A drone's nose camera hangs under a small plate, and this bracket holds its right side and lets the user set the tilt. The datum is the tilt axis at the camera's flat side. The camera has an M2 thread there and another 14 mm straight below when level; it tilts up from level by at least 30 degrees and needs a stop at each end. The plate's underside is 3 mm above the axis. It offers an M2 thread 2.5 mm outboard and 10.8 mm behind, and a 3 mm hole 5 mm outboard and 4 mm behind for a press nut, whose shank may reach down below the plate. From 3 to 6.5 mm below the axis a frame edge stands 4.1 mm outboard. A knock on the lens, up to 14.5 mm below the axis, brings 25 N rearward. Make 5,000 a year.

The frame edge leaves 4.1 mm beside the camera. A 2 mm cheek plus a 1.3 mm screw head takes 3.3 mm, so the bracket must be thin and strong: 7075-T6, milled in one piece with its foot.

A 2.1 mm hole takes the pivot screw. An arc slot of the same width, 14 mm from it, spans 35 degrees, and its ends are the stops. Both screws clamp the camera, so no separate lock is needed.

The foot is 2 mm thick and reaches 7.6 mm outboard, above the frame edge. One M2 screw holds it from below. The press nut's long shank passes through a 3.1 mm hole and pins the foot against turning.

The knock acts up to 17.5 mm below the plate and tips the foot about its rear edge, 2.5 mm behind the screw. Even without the nut, the screw then takes 25 x 17.5 / 2.5 = 175 N, which an M2 screw holds.

The model, in build123d:

```python
"""Right cheek."""

from functools import cache
from math import radians, sin, tan
from build123d import *

M2 = 2
M2_CLEAR = 2.2
CHEEK_SCREW = (12.5, 68.2)
MOUNT_X = 15
MOUNT_FRONT = 75
CAMERA_W = 20
PIVOT_Y = 79
TILT_MOST = 35
CAMERA_SCREWS = 14
CHEEK_T = 2
CHEEK_EDGE = [(-13.3, 3, 0), (3.4, 3, 3), (6.5, -2, 4), (13.4, -4.5, 3), (13.4, -12, 4), (7, -17.2, 5), (-3.4, -17.2, 3),
              (-4.4, -5, 3), (-7.6, -2.5, 2), (-7.6, 1, 1.7), (-13.3, 1, 0)]  # y, z from the pivot
FOOT_W, FOOT_T, FOOT_END, FOOT_DOWEL_D = 7.6, 2, -1.6, 3.1


def outline(arcs):
    """The face inside rows of start, middle, end of an arc, with straight lines from one to the next."""
    if sum(a[1].cross(b[1]).Z for a, b in zip(arcs, arcs[1:] + arcs[:1])) < 0:
        arcs = [arc[::-1] for arc in reversed(arcs)]
    with BuildSketch() as sketch:
        with BuildLine():
            for (start, middle, end), following in zip(arcs, arcs[1:] + arcs[:1]):
                if (start - end).length > 1e-6:
                    ThreePointArc(start, middle, end)
                if (end - following[0]).length > 1e-6:
                    Line(end, following[0])
        make_face()
    return sketch.face()


def rounded(rows):
    """A polygon through rows of x, y, corner radius."""
    corners, arcs = [Vector(x, y) for x, y, _ in rows], []
    for k, (corner, (_, _, radius)) in enumerate(zip(corners, rows)):
        back, on = (corners[k - 1] - corner).normalized(), (corners[(k + 1) % len(rows)] - corner).normalized()
        half = radians(back.get_angle(on)) / 2
        middle = corner + (back + on).normalized() * (radius / sin(half) - radius) if radius else corner
        arcs.append((corner + back * radius / tan(half), middle, corner + on * radius / tan(half)))
    return outline(arcs)


def cheek_outline():
    """Y and Z from the pivot, drawn as X and Y; the slot lets the camera tilt from level to its highest."""
    with BuildSketch() as cheek:
        add(rounded(CHEEK_EDGE))
        with BuildLine(mode=Mode.PRIVATE) as track:
            CenterArc((0, 0), CAMERA_SCREWS, -90, TILT_MOST)
        SlotArc(track.wire(), M2 + 0.1, mode=Mode.SUBTRACT)
    return cheek.face()


FOOT_HOLES = [(x - CAMERA_W / 2, y - PIVOT_Y, d) for (x, y), d in ((CHEEK_SCREW, M2_CLEAR), ((MOUNT_X, MOUNT_FRONT), FOOT_DOWEL_D))]
FOOT_START, FOOT_TOP = CHEEK_EDGE[0][:2]


@cache
def make_right_cheek():
    with BuildPart() as cheek:
        extrude(Plane.YZ * cheek_outline(), CHEEK_T)
        with Locations((0, FOOT_START, FOOT_TOP)):
            Box(FOOT_W, FOOT_END - FOOT_START, FOOT_T, align=(Align.MIN, Align.MIN, Align.MAX))
        with Locations(Plane.YZ):
            Hole(M2 / 2 + 0.05, FOOT_W)
        for x, y, d in FOOT_HOLES:
            with Locations((x, y, FOOT_TOP)):
                Hole(d / 2, FOOT_T)
    return cheek.part


result = make_right_cheek()
```
